- End plate that joins a hot-air tube to a cooler aluminium barrel and carries the heating element.
- Datum: the barrel's axis, x to the right.
- Barrel end: octagon, 70 mm across flats with 2 mm corners. M3 threads at 34.3 mm radius, at 22.5°, 157.5°, 202.5° and 337.5°; screws come from the hot side, with 5.5 mm heads.
- Stainless tube, 50 mm outside, joined for good on the hot side.
- Stainless guard, 62 mm outside, stands round the tube on the same side and is welded to this plate.
- The element's ceramic bar lies on the barrel side, with M3 screws at (±28.2, 0); an earth screw M3 at (0, 28.2).
- Air of about 350 °C leaves the tube. A 20 N knock on the outlet, 132 mm beyond this plate, gives 2.6 N·m.
- Staff swap the hot end in the field. Yearly need: 300.

Heat and a permanent joint to a stainless tube lead to 304 plate, welded. Three millimetres gives an M3 thread six turns, so element and earth screw hold directly in the plate, with no loose nuts inside a hot assembly.

The outline repeats the barrel's octagon. The opening is 50.2 mm, so the tube slips in. In 3 mm of plate that play still lets it lean 2.7°, about 6 mm at the outlet, so a jig holds it square for welding.

The holes have to share a narrow ring. The three tapped ones, at 28.2 mm radius, fall inside the guard. The four 3.4 mm clearance holes, at 34.3 mm, fall outside it: a 5.5 mm screw head clears the guard by 0.55 mm, so a key reaches all four and the hot end comes off whole. A weld bead beside a head would fill that gap, so the guard is held by short welds on its outside, between the screws.

The blank is laser-cut and tumbled, because hands hold it during a swap. Drilling and tapping wait until after welding, which would otherwise pull the holes out of place. It is polished last.

The part in CadQuery (millimetres):

```python
"""Heater flange."""

import math
import cadquery as cq

BARREL_W = 70
BARREL_EDGE = 2
CORNER_R = 34.3
FLANGE_T = 3
ELEMENT_SCREW_R = 28.2
TUBE_D = 50
SLIP = 0.2
CLEAR = {2.5: 2.9, 3: 3.4, 4: 4.5, 5: 5.5, 6: 6.6, 8: 9}


def polar(r, degrees):
    return r * math.cos(math.radians(degrees)), r * math.sin(math.radians(degrees))


def octagon(width=BARREL_W):
    return [polar(width / 2 / math.cos(math.pi / 8), 22.5 + 45 * k) for k in range(8)]


CORNER_ANGLES = (22.5, 157.5, 202.5, 337.5)
CORNER_PORTS = [polar(CORNER_R, a) for a in CORNER_ANGLES]
ELEMENT_SCREWS, FLANGE_EARTH_AT = [(s * ELEMENT_SCREW_R, 0) for s in (-1, 1)], (0, ELEMENT_SCREW_R)

flange = (
    cq.Workplane("XY")
    .polyline(octagon())
    .close()
    .extrude(FLANGE_T)
    .edges("|Z")
    .fillet(BARREL_EDGE)
    .faces(">Z")
    .workplane(origin=(0, 0, FLANGE_T))
    .tag("top")
    .hole(TUBE_D + SLIP)
    .workplaneFromTagged("top")
    .pushPoints(CORNER_PORTS)
    .hole(CLEAR[3])
    .workplaneFromTagged("top")
    .pushPoints([*ELEMENT_SCREWS, FLANGE_EARTH_AT])
    .hole(3)
)

result = flange
```
